- Closes the side of a robot hand's palm behind the thumb. 300 a year, indoors.
- Datum: centre of the wrist's foot; x toward the thumb, y from back to palm, z to the fingertips.
- Must continue the palm's outline in x, z, through corners (22, 20.2), (31.8, 28.8, radius 20), (37.3, 44, radius 60) and (39, 64.6, radius 1.7).
- Back shell: its edge lies at y = -4.
- Palm cover: its edges lie at x = 28.8 and z = 64.5.
- Frame: a post 4.6 mm across with an M2 thread ends at x = 32.4, z = 44.5, y = 2.5. A web as wide joins it to a wall that reaches x = 30.4; both end level with the post.
- Thumb arm: passes over at y = 9.75. Knocked past its end position, it can press with about 64 N over the post.
- Nothing is needed below z = 28.8.

The cover follows a free outline and only 300 are needed, so I print it in PA12 and save a mould. It is a tub with 1.5 mm walls, from the shell's edge at y = -4 up to y = 7.6. That leaves 2.15 mm under the thumb's arm. The outer edge is rounded at 4 mm, and 0.3 mm seams separate it from the palm cover.

One screw holds it. Its well is 6.6 mm across and stands on the frame's post, with a 1.5 mm floor under the head and a 4.4 mm recess above, so the head stays below the surface. The well also carries a knocked thumb: 64 N is 3.4 MPa on its ring of 19 mm², and 3.5 MPa on the 18.5 mm² where its floor meets the post, its web and the wall, little for PA12. At that diameter the well runs into the outer wall, which stiffens both. It ends at y = 6.2, just inside the 1.5 mm roof: carried up to y = 7.1, its top corner would break through the rounded edge and stand up to 0.6 mm proud of it.

CAD program (CadQuery, mm):

```python
"""Web cover. Closes the palm behind the thumb."""

import math
import cadquery as cq

HUB_Z = 26.8
RIB_Y = 2.5
WEB_SCREW = (32.4, 44.5)
PALM = [(22, 20.2, 5), (31.8, 28.8, 20), (37.3, 44, 60), (39, 64.6, 1.7), (43.8, 67.2, 4.8), (43.8, 102.4, 4.8), (29, 111.6, 36), (-3, 113, 120), (-28.5, 108.3, 28),
        (-40.9, 91.3, 3), (-45, 89.3, 4.8), (-45, 54, 110), (-41.2, 33.6, 22), (-33.2, 25.3, 5), (-22, 20.2, 20)]
PARTING_Y = -4
RECESS_D = 4.2
COVER_WALL = 1.5
COVER_EDGE = 4
WEB_Y = 7.6
WEB_X = 28.8
WEB_Z = 64.5
SEAM = 0.3
CLEAR = {1.6: 1.8, 2: 2.2, 3: 3.4, 4: 4.5, 6: 6.6}


def outline(corners, y):
    """A closed outline in (x, z) at a level y, through corners (u, v, radius)."""
    points = [cq.Vector(u, v) for u, v, _ in corners]
    sketch = cq.Workplane("XZ", origin=(0, y, 0))
    for k, p in enumerate(points):
        a, b = (points[k - 1] - p).normalized(), (points[(k + 1) % len(points)] - p).normalized()
        radius, half = corners[k][2], a.getAngle(b) / 2
        reach = radius / math.tan(half)
        start, end = p + a * reach, p + b * reach
        middle = p + (a + b).normalized() * (radius / math.sin(half) - radius)
        sketch = sketch.lineTo(start.x, start.y) if k else sketch.moveTo(start.x, start.y)
        sketch = sketch.threePointArc((middle.x, middle.y), (end.x, end.y))
    return sketch.close()


def inset(corners, by):
    """The corners of an anticlockwise outline, moved inward."""
    out = []
    for k, (u, v, radius) in enumerate(corners):
        p = cq.Vector(u, v)
        a = (p - cq.Vector(*corners[k - 1][:2])).normalized()
        b = (cq.Vector(*corners[(k + 1) % len(corners)][:2]) - p).normalized()
        q = p + cq.Vector(-a.y - b.y, a.x + b.x) * (by / (1 + a.dot(b)))
        out.append((q.x, q.y, max(radius - math.copysign(by, a.cross(b).z), 0)))
    return out


def tub(level, wall):
    """The palm's outline from the parting to a level, with a round edge; with a wall, the room inside it."""
    start = PARTING_Y - bool(wall)
    return (
        outline(inset(PALM, wall), start)
        .extrude(-(level - wall - start))
        .faces(">Y").edges().fillet(COVER_EDGE - wall)
    )


def rounds(spot, d, start, end):
    """A round hole along y, or a round boss."""
    return cq.Workplane("XZ", origin=(spot[0], start, spot[1])).circle(d / 2).extrude(-(end - start))


web = cq.Workplane("XY").box(
    50 - WEB_X - SEAM, 40, WEB_Z - SEAM - HUB_Z - 2, centered=False
).translate((WEB_X + SEAM, -10, HUB_Z + 2))

cover = (
    tub(WEB_Y, 0)
    .cut(tub(WEB_Y, COVER_WALL))
    .union(rounds(WEB_SCREW, RECESS_D + 2.4, RIB_Y, WEB_Y - COVER_WALL + 0.1))  # ends just inside the roof, below the rounded edge
    .cut(rounds(WEB_SCREW, CLEAR[2], RIB_Y, 30))
    .cut(rounds(WEB_SCREW, RECESS_D + 0.2, RIB_Y + 1.5, 30))
    .intersect(web)
)

result = cover
```
